A leaf chute changes from a duct 160 mm square inside to a round spout 176 mm outside, both of 2 mm steel sheet, and two identical pieces welded together make that change. The duct's two side plates each have a notch in the middle of their end, 100.8 mm wide and 58.4 mm deep, by which a piece can be located for welding. Leaves pass at over 40 m/s and must find no ledge higher than 2 mm, up to 200 mm of length is free along the axis, the maker has no press tools, and 2,400 pieces are needed a year for outdoor use.

Without press tools the shape has to come from flat sheet on a brake. So the round end becomes a 16-sided one, close enough to the spout to weld, and each square corner fans out in four folds. Each half has two corners and so eight folds.

Splitting the piece along its length keeps it open, and the brake can reach every fold. At the square end the facets are still about 3 mm wide, so the folds don't run into each other. There they stand at most 1.7 mm inside the duct's sharp corners.

Over 185 mm the corners draw in at only 8 degrees. In half that length it would be about 16, and leaves would strike them harder.

A tab 100 mm wide and 58 mm long continues the middle flat into the side plate's notch and sets the half in place. The material is 2 mm S235, as in the duct.

The part in CadQuery (millimetres):

```python
"""Transition half. Its corners fan out in folds to meet the round spout; a tab keys it into the notch of the duct's side plate."""

from math import atan, cos, degrees, radians, sin
import cadquery as cq

SKIN = 2
DUCT = 160
TAB_L = 58
TAB_W = 100
ROOT_GAP = 0.16
TRANSITION_L, FACETS, CORNER_R = 185, 16, 7.5
SPOUT_D = 176


def facet(angle):
    """The inside of one flat of the square-to-round piece: X along it from the square end, Z outward."""
    square = (DUCT / 2 + SKIN / 2 - CORNER_R) * (abs(cos(radians(angle))) + abs(sin(radians(angle)))) + CORNER_R
    round_ = (SPOUT_D - SKIN) / (1 + 1 / cos(radians(180 / FACETS))) - SKIN / 2  # the flats straddle the spout's wall
    slope = degrees(atan((square - round_) / TRANSITION_L))
    return (
        cq.Workplane("XY")
        .transformed(rotate=(angle, 0, 0))
        .transformed(offset=(0, 0, square), rotate=(0, slope, 0))
    )


def block(grow):
    """The solid within the flats, moved outward by grow, with its folds rounded."""
    body = cq.Workplane("XY", origin=(ROOT_GAP, 0, 0)).box(
        TRANSITION_L - ROOT_GAP, 2 * DUCT, 2 * DUCT, centered=(False, True, True)
    )
    for i in range(FACETS):
        outside = facet(i * 360 / FACETS).workplane(offset=grow).rect(6 * DUCT, 6 * DUCT).extrude(2 * DUCT)
        body = body.cut(outside)
    return body.edges().filter(lambda e: abs(e.tangentAt(0).x) > 0.5).fillet(SKIN + grow)


upper = cq.Workplane("XY", origin=(0, 0, ROOT_GAP / 2)).box(
    4 * TRANSITION_L, 4 * DUCT, 2 * DUCT, centered=(True, True, False)
)
tab = facet(0).rect(2 * TAB_L, TAB_W).extrude(SKIN)

result = block(SKIN).cut(block(0)).intersect(upper).union(tab)
```
